This is the middle bone of a robot's finger: it holds the small actuator that bends it, and carries the fingertip on a pivot 32 mm further on. The actuator is 20 mm across and 19 long, centred on the joint axis, with a collar 22 mm across and 1 thick at its output end; two opposite ribs, 24 mm over both and 4 wide, run from 3 mm below its middle to that end, and small plugs go into them from outside. At each end the part moves between two cheeks 20 mm apart; the space round the joint has 14.8 mm radius and that round the fingertip's pivot 9.3, and the fingertip turns with a 3 mm pin that is tight in its own cheeks. The torque peaks at 0.6 N m, and 50 are needed a year.

A peak of 0.6 N m is little for aluminium of this size, so room decides the shape, not strength. I mill it from 6061 plate, 19 mm thick, which leaves 0.5 mm beside each cheek, and anodise it black.

One end is a ring of 25 mm round the actuator, with a 2.5 mm wall. The actuator is bonded in and stops on its collar in a shallow counterbore. From the ring a tongue 13 mm wide runs to the fingertip's pivot, where a 3.05 mm hole lets the pin turn.

A slot 4.1 mm wide crosses the ring from the output side. The actuator's ribs slide down it, which fixes its angle, and its open ends leave room for the plugs. It stops 6 mm above the far face, so the ring stays closed there. It lies 40 degrees off the finger's line, so that it comes out beside the tongue.

The model, in build123d:

```python
"""Middle phalanx."""

import math
from collections import namedtuple
from functools import cache
from build123d import *

CUTTER_R, SMALL_CUTTER_R = 6, 3.5
ACTUATOR_D = 20
ACTUATOR_L = 19
FINGER_R = 12.5
PHALANGES = (55, 32, 24)
TIP_R = 8
ACTUATOR_COLLAR = (22, 1)
FLEX_ANGLE = 140
TERMINAL_SLOT = (35, 4.1, -3.5)
PITCH = {2: 0.4, 3: 0.5, 4: 0.7, 5: 0.8, 6: 1, 8: 1.25, 12: 1.75}
UP = (0, 0, 1)
DOWN = (0, 0, -1)
Bore = namedtuple("Bore", "at along d depth tap blind ream sink head seat", defaults=(False, False, False, 0, 0, 0))


def sin(degrees):
    return math.sin(math.radians(degrees))


def cos(degrees):
    return math.cos(math.radians(degrees))


def polar(r, angle, z=0):
    return (r * cos(angle), r * sin(angle), z)


def plain(points, along, d, depth, ream=False):
    return [Bore(Vector(p), Vector(along), d, depth, ream=ream) for p in points]


def drill(**groups):
    """Cuts the named groups of holes into the piece in hand. A blind thread ends in its core hole."""
    tools = []
    for h in (h for group in groups.values() for h in group):
        r, above = h.d / 2, 1
        side = [(r, -above)]
        if h.sink:
            side = [(h.sink / 2 + above, -above), (r, h.sink / 2 - r)]
        if h.head:
            side = [(h.head / 2, -above), (h.head / 2, h.seat), (r, h.seat)]
        if h.blind:
            core, deep = (h.d - PITCH[h.d]) / 2, h.depth + 2 * PITCH[h.d]
            side += [(r, h.depth), (core, h.depth), (core, deep), (0, deep + 0.36 * core)]
        else:
            side += [(r, h.depth + 0.6), (0, h.depth + 0.6)]
        half = Face(Wire.make_polygon([(x, 0, z) for x, z in [(0, -above), *side]]))
        tools.append(Plane(h.at, z_dir=h.along).location * Solid.revolve(half, 360, Axis.Z))
    add(tools, mode=Mode.SUBTRACT)
    return groups


def round_inside_corners(sketch, radius=CUTTER_R):
    """Leaves room for the cutter in the inside corners of an outline"""
    face = sketch.face()
    corners = [v for v in face.outer_wire().vertices() if sum(face.is_inside(Vector(v) + Vector(polar(0.5, a))) for a in range(5, 360, 10)) > 19]
    if corners:
        fillet(corners, radius)


def finished(builder, holes=None, profile=None):
    """The piece, with its table of holes and its turned profile."""
    piece = builder.part
    piece.holes, piece.profile = holes or {}, profile
    return piece


def terminal_slot(angle):
    """Across an actuator's seat, open to the side that the actuator comes from: it keys the case and leaves room for its plugs and leads."""
    with BuildSketch() as slot:
        SlotOverall(*TERMINAL_SLOT[:2], rotation=angle)
    return Pos(0, 0, TERMINAL_SLOT[2]) * slot.sketch


def actuator_seat():
    return [Bore(Vector(0, 0, ACTUATOR_L / 2), Vector(DOWN), ACTUATOR_D, ACTUATOR_L, ream=True, head=ACTUATOR_COLLAR[0], seat=ACTUATOR_COLLAR[1])]


@cache
def make_middle_phalanx():
    length = PHALANGES[1]
    with BuildPart() as phalanx:
        with BuildSketch() as side:
            Circle(FINGER_R)
            with Locations((length / 2, 0)):
                SlotCenterToCenter(length, 2 * TIP_R - 3)
            round_inside_corners(side, SMALL_CUTTER_R)
        extrude(amount=ACTUATOR_L / 2, both=True)
        extrude(terminal_slot(FLEX_ANGLE), ACTUATOR_L, UP, mode=Mode.SUBTRACT)
        holes = drill(seat=actuator_seat(), pin=plain([(length, 0, ACTUATOR_L / 2)], DOWN, 3.05, ACTUATOR_L))
    return finished(phalanx, holes)


result = make_middle_phalanx()
```
